A flat round cover closes the underside of a robot's iron base, and the joint must keep out dust and splashed floor water.
- Seat in the base: milled flat, 332 mm across, round an opening of 296 mm.
- Cover: 2 mm sheet steel, 330 mm across.
- Eight M4 screws, evenly spaced on a 314 mm circle, pass through the joint.
- The joint may take up at most 1.5 mm of height when tightened.
- Some grease from the drive above may drip on it.
- It is opened rarely, for work on the cables.
- 300 a year, with no money for a tool.

NBR bears grease and water, and as soft closed-cell foam it comes as flat sheet. A plotter's knife cuts the ring straight from that, so no cutting die has to be paid for. A laser won't do: much NBR foam holds PVC, which gives off hydrogen chloride when it burns.

The ring follows its neighbours: 330 outside like the cover, 296 inside like the opening, so nothing hangs into the base. That gives a band 17 wide. Each of the eight holes takes a steel spacer 8 x 4.5 x 1. The holes are 7.5 across, so the foam grips the spacers while the ring is put on from below. That leaves 4 mm of foam outside each spacer and 5 inside, so water has no short way past a screw.

Solid rubber 1.5 thick, squeezed to 1.2, would be under the height limit but would not surely keep water out. Squeezing it by a fifth takes 1 MPa or more, or 17 N on each millimetre of the ring. Over the 123 mm from screw to screw that would bow a 17 wide strip of the cover by about 4 mm, and the rubber has only 0.3 to give. So the joint would be tight at the screws and loose between them.

That is why the ring is soft foam, 2 thick, and the spacers hold the joint at 1 under the screws. Such foam presses back with about 0.1 MPa. That bows the cover by about 0.4, so midway between the screws the joint is 1.4 high, still under the limit, and keeps 0.6 of squeeze. The spacers are pieces of their own, asked of the assembly's designer, eight to a robot.

The part in CadQuery (millimetres):

```python
"""Bottom gasket."""

import cadquery as cq

BOTTOM_FOAM = 2
BOTTOM_SPACER_D, SPACER_GRIP = 8, 0.5  # steel spacers, 1 high, round the screws; the foam's holes are that much tighter
BASE_MOUTH_R = 148
BOTTOM_D = 330
BOTTOM_CIRCLE = 314
BOTTOM_SCREWS = 8


def make_bottom_gasket():
    """Closed-cell NBR foam."""
    return (
        cq.Workplane("XY")
        .circle(BOTTOM_D / 2)
        .circle(BASE_MOUTH_R)
        .polarArray(BOTTOM_CIRCLE / 2, 180 / BOTTOM_SCREWS, 360, BOTTOM_SCREWS)
        .circle((BOTTOM_SPACER_D - SPACER_GRIP) / 2)
        .extrude(BOTTOM_FOAM)
    )


result = make_bottom_gasket()
```
